Over the left wheel of a robot cleaner we need a cover that closes the arm's pivot and anchors its spring. All from the body's centre on the floor, +y ahead, left is −x, mm.

The chassis pocket, x −85.3 to −122.5 for y −35 to 36.5, then to x −104.3 up to y 69.5, ends at z 27; screws at (−110.8,67), (−78.5,70), (−104,−41.5). The arm pivots at y 52.7, z 27 on a 28.2 collar inboard of x −86 and an 8 trunnion outboard of x −103.5. It drops 23.5°, and needs a stop at each end. Its case lies 12.8 round the axle (y 0, z 32.5), and one of its screw ears reaches z 47.9 at y 43.5; its 3-thick horn rises at x −92.5, y 52.7–60.7. A 3 mm pin on the horn, x −94 to −100.4 at y 57.7, z 59.5, works the microswitch and must pass through the roof as the cover is lowered. Tyre: 65 × 16 at x −112.5. The spring pulls 10 N forward from (−92.5,−20,56). A microswitch needs holes at x −100.65 and −107.15, y 37.3, underside z 55.9. Cables: x −85.4, z 53–59. Ceiling z 69. Arm load 7.4 N. Yearly: 60,000.

Tyre and gearbox need very different heights, so the cover has two levels: an arch over the wheel, and a low roof at z 50.4 over the gear case that leaves room for the spring above it. It is injection moulded in ABS with 1.8 mm walls. The arch stays at least 1.6 from the tyre's inner side, for end play of the arm.

Its lower edge holds the upper halves of both pivot bearings, so three screws close the pivot. A rib under the roof at z 45.3 meets the gear case above the axle and stops the raised arm. The spring, 29 above the pivot, carries 10 × 29 / 52.7 = 5.5 N of the arm's load, so the rib takes the other 1.9 N. The rear edge of the horn's slot, at y 42.5, stops the arm after 23.5°.

The spring hooks into a 2 mm eye in a post on the roof. An opening below the eye lets the mould's core form its underside without a slide. One switch hole sits on a moulded peg, the other takes a screw. A rib up to z 61 keeps cables off the spring.

The model, in FreeCAD:

```python
"""Left wheel housing."""

import math

import FreeCAD as App
import Part
from FreeCAD import Vector


def sin(angle):
    return math.sin(math.radians(angle))


def cos(angle):
    return math.cos(math.radians(angle))


def tan(angle):
    return math.tan(math.radians(angle))


def polar(radius, angle, centre=(0, 0)):
    return centre[0] + radius * cos(angle), centre[1] + radius * sin(angle)


WALL = 2
RIB = 1.5
FINE_DRAFT = 0.6
LEAST_SHUT_OFF = 3
CORNER = WALL / 2  # radius inside a corner between walls
CLEAR = 2.9
SMALL_BOSS = 4.8
SWITCH_PEG, SWITCH_PILOT = 1.95, 1.6  # for a 2 thread-forming screw
PILOT_DEPTH = 9.5
RUN = 0.2
HEIGHT = 75
SWITCH_HOLES, SWITCH_T, SWITCH_HINGE, SWITCH_REACH, SWITCH_LIFT, SWITCH_SWING = 6.5, 5.8, (-5.4, 5.3), 12.8, 16, 15.7  # 13 x 6 lever microswitch
SWITCH_TIP = [SWITCH_HINGE[1] + SWITCH_REACH * sin(lift) + 0.15 for lift in (SWITCH_LIFT, SWITCH_LIFT - SWITCH_SWING)]  # at rest and at the stop
MODULE = 0.5
WHEEL_TEETH, PINION_TEETH, MOTOR_TEETH = 39, 12, 20
CENTRES = MODULE * (WHEEL_TEETH + PINION_TEETH) / 2
WHEEL_D = 65
GEAR_X = [MODULE * (WHEEL_TEETH + MOTOR_TEETH) / 2 + k * CENTRES for k in range(4)]
ARM = GEAR_X[-1]
ARM_X, PIVOT_Z, ARM_DROP = 86, 27, 23.5
ARM_RISE = math.degrees(math.asin((WHEEL_D / 2 - PIVOT_Z) / ARM))
PIVOT_Y = ARM * cos(ARM_RISE)
CASE_SPLIT = 8
CASE_W = 17.5
CASE_TAIL_D = 25.6
COLLAR_D = 28.2
TRUNNION_D = 8
HORN_W, HORN_T, HORN_AHEAD, SPRING_Z = 8, 3, 4, 56
HORN_X = ARM_X + CASE_SPLIT - HORN_T / 2
TRIP_AT, TRIP_D, TRIP_L = (5, 32.5), 3, 6.4  # a pin on the horn, ahead of the pivot and above it, presses the drop switch
LANE_X = 85.4  # the rear looms run here
SPRING_EYE = 2
SPRING_ENDS = (-20, PIVOT_Y + HORN_AHEAD - HORN_W / 2)  # where its hooks bear, in the eyes of housing and horn
LUG_W, LUG_T, LUG_NOSE = 4.4, 2.4, 2.2  # the housing's eye, and what stands inside each hook
TRIP_DROPPED = polar(math.hypot(*TRIP_AT), math.degrees(math.atan2(TRIP_AT[1], TRIP_AT[0])) + ARM_DROP, (PIVOT_Y, PIVOT_Z))
DROP_SWITCH, DROP_SWITCH_Z = (HORN_X + 11.4, TRIP_DROPPED[0] - TRIP_D / 2 - SWITCH_TIP[1]), TRIP_DROPPED[1] - SWITCH_T / 2
POCKET = [(85.3, -35), (122.5, -35), (122.5, 36.5), (104.3, 36.5), (104.3, 69.5), (85.3, 69.5)]
ARCH_X = 102.5  # the arch's inner wall leaves the tyre room for the arm's end play
HOUSING_EARS, HOUSING_ROOF, HOUSING_TOP, HOUSING_WALL = [(110.8, 67), (78.5, 70), (104, -41.5)], 48.6, 66.9, 1.8


def outline(points, radius=0):
    """The corners of a right-angled polygon, counter-clockwise, each as x, y and its radius."""
    return [(x, y, radius) for x, y in points]


def rect(x0, x1, y0, y1, radius=0):
    return outline([(x0, y0), (x1, y0), (x1, y1), (x0, y1)], radius)


def oblong(centre, length, width):
    x, y = centre
    return rect(x - length / 2, x + length / 2, y - width / 2, y + width / 2)


def hull(a, b, d, z0, z1):
    """Two equal circles and the tangents between them, drawn from z0 to z1."""
    way = math.degrees(math.atan2(b[1] - a[1], b[0] - a[0]))
    first = [Vector(*polar(d / 2, way + turn, a), z0) for turn in (90, 180, 270)]
    second = [Vector(*polar(d / 2, way + turn, b), z0) for turn in (-90, 0, 90)]
    wire = Part.Wire([
        Part.Arc(*first).toShape(),
        Part.makeLine(first[2], second[0]),
        Part.Arc(*second).toShape(),
        Part.makeLine(second[2], first[0]),
    ])
    return Part.Face(wire).extrude(Vector(0, 0, z1 - z0))


def section(points, z, inset):
    """The outline at z, moved inward; each corner is the start, middle and end of its arc."""
    corners = []
    for k, (x, y, radius) in enumerate(points):
        before, after = points[k - 1], points[(k + 1) % len(points)]
        way_in = Vector(x - before[0], y - before[1], 0).normalize()
        way_out = Vector(after[0] - x, after[1] - y, 0).normalize()
        turn = way_in.cross(way_out).z  # 1 at an outer corner, -1 at an inner one
        across = way_out - way_in
        corner = Vector(x, y, z) + across * (turn * inset)
        r = radius - turn * inset if radius else 0
        middle = corner + across * (r * (1 - math.sqrt(0.5)))
        corners.append((corner - way_in * r, middle, corner + way_out * r))
    return corners


def prism(points, z0, z1, angle, inset=0):
    """The outline, moved inward by inset, set at z0 and drawn to z1. It narrows by the draft angle on the way; a negative angle widens it."""
    low = section(points, z0, inset)
    high = section(points, z1, inset + abs(z1 - z0) * tan(angle))
    faces = []
    for ring in (low, high):
        edges = []
        for k, (start, middle, end) in enumerate(ring):
            if points[k][2]:
                edges.append(Part.Arc(start, middle, end).toShape())
            edges.append(Part.makeLine(end, ring[(k + 1) % len(ring)][0]))
        faces.append(Part.Face(Part.Wire(edges)))
    for k in range(len(points)):
        a, b, c, d = low[k - 1][2], low[k][0], high[k][0], high[k - 1][2]
        faces.append(Part.Face(Part.makePolygon([a, b, c, d, a])))
        if points[k][2]:
            arc = Part.Arc(*low[k]).toShape().Curve
            faces.append(Part.makeLine(b, c).revolve(arc.Center, arc.Axis, 90))
    return Part.makeSolid(Part.makeShell(faces))


def turned(points, at):
    """A half section (radius, z) revolved about an upright axis."""
    profile = Part.makePolygon([Vector(r, 0, z) for r, z in points + points[:1]])
    return Part.Face(profile).revolve(Vector(0, 0, 0), Vector(0, 0, 1), 360).translated(Vector(*at, 0))


def peg(at, d, z0, z1, angle=FINE_DRAFT):
    """A round boss or hole, d across at z0 and drafted toward z1."""
    base, way, length = Vector(*at, z0), Vector(0, 0, math.copysign(1, z1 - z0)), abs(z1 - z0)
    if angle:
        return Part.makeCone(d / 2, d / 2 - length * tan(angle), length, base, way)
    return Part.makeCylinder(d / 2, length, base, way)


def rod(y, z, d, x0, x1):
    """A cylinder along x."""
    return Part.makeCylinder(d / 2, x1 - x0, Vector(x1, y, z), Vector(-1, 0, 0))


def stud(at, d, root, tip):
    """A boss that is d across at its tip and thickens toward its root."""
    return peg(at, d, tip, root, -FINE_DRAFT)


def pilot(at, mouth, end, d):
    """A cored hole for a thread-forming screw, with a lead-in."""
    way, depth = math.copysign(1, end - mouth), min(abs(end - mouth), PILOT_DEPTH)
    taper, end = depth / 2 * tan(FINE_DRAFT), mouth + way * depth
    return turned([(0, mouth), (d / 2 + 0.35, mouth), (d / 2 + taper, mouth + 0.4 * way), (d / 2 - taper, end), (0, end)], at)


def rib(a, b, root, top):
    """A rib along y."""
    return prism(rect(a[0] - RIB / 2, a[0] + RIB / 2, a[1], b[1]), root, top, 0.5)


def saddles():
    """The two bearings of a wheel arm's pivot."""
    return [rod(PIVOT_Y, PIVOT_Z, COLLAR_D + RUN, ARM_X - 5, ARM_X), rod(PIVOT_Y, PIVOT_Z, TRUNNION_D + RUN, ARM_X + CASE_W, ARM_X + CASE_W + 5)]


def horn_reach():
    """Where the horn's rear edge meets the housing's roof when the wheel has dropped."""
    edge = HORN_AHEAD - HORN_W / 2
    return PIVOT_Y + edge / cos(ARM_DROP) - (HOUSING_ROOF + HOUSING_WALL - PIVOT_Z) * tan(ARM_DROP)


def switch_holes(at):
    """The inner hole of a microswitch sits on a peg, the outer one takes a screw."""
    return [(at[0] + side * SWITCH_HOLES / 2, at[1]) for side in (-1, 1)]


def housing_form(grow):
    """A low roof over the gear case and an arch over the wheel, with rounded edges."""
    arch = rod(1.3, PIVOT_Z, 2 * (HOUSING_TOP - PIVOT_Z - CORNER), 90, 130).common(prism(rect(ARCH_X + CORNER, 135, -50, 50), PIVOT_Z, HEIGHT, FINE_DRAFT))
    form = prism(outline(POCKET, 3), PIVOT_Z, HEIGHT, FINE_DRAFT, CORNER - 0.15)
    above = Part.makeBox(60, 130, HEIGHT - HOUSING_ROOF + CORNER, Vector(70, -50, HOUSING_ROOF - CORNER))
    form = form.cut(above.cut(arch)).Solids[0]
    form = form.makeOffsetShape(CORNER + grow, 0.0001, inter=True, join=0)
    return form.cut(Part.makeBox(100, 200, 20, Vector(50, -100, PIVOT_Z - 20)))


def lug_window():
    """The core reaches through the roof here, under the spring's eye."""
    return prism(rect(HORN_X - LUG_W / 2 - 0.3, HORN_X + LUG_W / 2 + 0.3, SPRING_ENDS[0] - SPRING_EYE - 1, SPRING_ENDS[0] + LUG_NOSE + 0.3), SPRING_Z - LUG_T / 2, HOUSING_ROOF, -LEAST_SHUT_OFF)


def make_right_wheel_housing():
    roof, rim_x = HOUSING_ROOF + HOUSING_WALL, ARM_X + CASE_SPLIT
    seat_y, (inner, outer) = SPRING_ENDS[0], switch_holes(DROP_SWITCH)
    housing = housing_form(HOUSING_WALL).fuse([hull(at, (min(max(at[0], 90), 100), min(max(at[1], -30), 64)), 6.6, PIVOT_Z, PIVOT_Z + WALL) for at in HOUSING_EARS])
    housing = housing.fuse([stud(inner, SMALL_BOSS, HOUSING_ROOF, DROP_SWITCH_Z), peg(inner, SWITCH_PEG, DROP_SWITCH_Z, DROP_SWITCH_Z + 4), stud(outer, SMALL_BOSS, PIVOT_Z, DROP_SWITCH_Z)])
    housing = housing.cut([pilot(outer, DROP_SWITCH_Z, roof, SWITCH_PILOT), prism(oblong((rim_x + TRIP_L / 2, PIVOT_Y + TRIP_AT[0]), TRIP_L + 1.2, TRIP_D + 1.2), HOUSING_ROOF, roof, 0)])
    housing = housing.cut([housing_form(0)] + saddles() + [peg(at, CLEAR, PIVOT_Z, PIVOT_Z + WALL, 0) for at in HOUSING_EARS])
    housing = housing.fuse(prism(oblong((rim_x, 0), 6, 2), WHEEL_D / 2 + CASE_TAIL_D / 2, HOUSING_ROOF, -FINE_DRAFT))  # stops the raised arm, and takes the load that the spring leaves
    housing = housing.cut(prism(rect(HORN_X - HORN_T / 2 - 0.6, HORN_X + HORN_T / 2 + 0.6, horn_reach(), PIVOT_Y + HORN_AHEAD + HORN_W / 2 + 0.6), HOUSING_ROOF, roof, 0))
    housing = housing.fuse(rib((LANE_X + 2.4, -18), (LANE_X + 2.4, 18), roof, 61))  # keeps the looms off the spring
    lug = rect(HORN_X - LUG_W / 2, HORN_X + LUG_W / 2, seat_y - 7, seat_y + LUG_NOSE, 1)  # a post with an eye for the spring's rear hook
    housing = housing.fuse([prism(lug, SPRING_Z + LUG_T / 2, roof, -FINE_DRAFT), rib((HORN_X, seat_y - 12), (HORN_X, seat_y - 6), roof, SPRING_Z - 1)])
    housing = housing.cut([lug_window(), peg((HORN_X, seat_y - SPRING_EYE / 2), SPRING_EYE, roof, HEIGHT, 0)])
    return housing.removeSplitter()


def make_left_wheel_housing():
    return make_right_wheel_housing().mirror(Vector(0, 0, 0), Vector(1, 0, 0))


result = make_left_wheel_housing()
Part.show(result)
```
